In a robot servo's gear train, this pinion turns with a 52-tooth wheel and drives the next one. It runs on a fixed, hardened 2.0 mm pin, in grease, at about 2,460 rpm.

The datum is the wheel's upper face. The wheel is 0.8 mm thick and has a 2.70 mm bore, in which the pinion must hold by itself. The driven wheel is 9.2 mm away: 50 teeth, module 0.3, 20 degrees, shift -0.28, lying 0.4 to 1.6 mm above the datum. The ratio is 50:11. Another gear on the same pin starts 2.0 mm above the datum, and the two need 0.1 mm between them.

Stall puts 20 N on the teeth and about 40 mN m through the joint with the wheel. Quantity: 50,000 a year.

A 2 mm pin inside an 11-tooth pinion of module 0.3 leaves little metal, so this one is steel: 42CrMo4, turned, reamed to 2.03 mm and hobbed. The profile is shifted out by 0.45 module. That avoids undercut and leaves 0.39 mm between the bore and the tooth roots.

The shank is 2.72 mm thick, 0.02 tight in the wheel. Its wall is only 0.34 mm, and a heavier press would close the bore onto the pin. It is slightly thinner than the tooth roots, 2.82 mm, so the hob doesn't touch the press seat and the teeth's ends form a shoulder against the wheel.

The teeth are 1.9 mm long, more than the driven wheel's 1.2. The extra length fills the stack to 0.1 mm below the next gear and lengthens the bearing on the pin to 2.7 mm.

CAD program (CadQuery, mm):

```python
"""First pinion. The shank's free end lies on z = 0; the datum, the wheel's upper face, is at z = 0.8."""

import math
import cadquery as cq

PINION_BACKLASH = 0.02


class Teeth:
    def __init__(self, module, count, shift, angle=20, topped=0.0, backlash=PINION_BACKLASH):  # pressure angle; turned off the tips
        self.module, self.count, self.shift = module, count, shift
        self.angle, self.topped, self.backlash = angle, topped, backlash


PINION_1 = Teeth(0.3, 11, 0.45, topped=0.02)
EDGE = 0.1
LIGHT_PRESS = 0.02
WHEEL_1_FACE = 0.8
PINION_1_FACE = 1.9
WHEEL_1_BORE = 2.7
MID_PIN_D = 2.0
PIN_PLAY = 0.03


def turned(profile):
    """Half a section, from (radius, z) points, revolved about z."""
    return cq.Workplane("XZ").polyline(profile).close().revolve(360, (0, 0, 0), (0, 1, 0))


def tip_radius(teeth):
    return teeth.module * (teeth.count / 2 + 1 + teeth.shift) - teeth.topped


def tooth_gap(teeth, z):
    """The outline of one involute gap of a gear at height z, centred on +x."""
    pressure = math.radians(teeth.angle)
    pitch = teeth.module * teeth.count / 2
    base, root = pitch * math.cos(pressure), pitch - teeth.module * (1.25 - teeth.shift)
    end = tip_radius(teeth) + 0.1 * teeth.module
    thickness = teeth.module * (math.pi / 2 + 2 * teeth.shift * math.tan(pressure)) - teeth.backlash

    def flank(radius, side):
        roll = math.acos(min(base / radius, 1))
        angle = math.pi / teeth.count - thickness / (2 * pitch) - (math.tan(pressure) - pressure) + (math.tan(roll) - roll)
        return radius * math.cos(angle), side * radius * math.sin(angle)

    radii = [base + (end - base) * k / 4 for k in range(5)]
    return (
        cq.Workplane("XY", origin=(0, 0, z))
        .moveTo(*flank(root, 1))
        .lineTo(*flank(base, 1))
        .spline([flank(r, 1) for r in radii[1:]], includeCurrent=True)
        .lineTo(end + teeth.module, 0)
        .lineTo(*flank(end, -1))
        .spline([flank(r, -1) for r in radii[-2::-1]], includeCurrent=True)
        .lineTo(*flank(root, -1))
        .close()
    )


teeth = PINION_1
face = PINION_1_FACE
shank_d = WHEEL_1_BORE + LIGHT_PRESS
shank_l = WHEEL_1_FACE
pin_d = MID_PIN_D

hole, shank, tip, top = (pin_d + PIN_PLAY) / 2, shank_d / 2, tip_radius(teeth), shank_l + face
pinion = turned([(hole, 0), (shank - EDGE, 0), (shank, EDGE), (shank, shank_l), (tip, shank_l), (tip, top - EDGE),
                 (tip - EDGE, top), (hole + EDGE, top), (hole, top - EDGE)])

# a tooth lies on +x
gap = tooth_gap(teeth, shank_l).extrude(face)
for k in range(teeth.count):
    pinion = pinion.cut(gap.rotate((0, 0, 0), (0, 0, 1), (k + 0.5) * 360 / teeth.count))

result = pinion
```
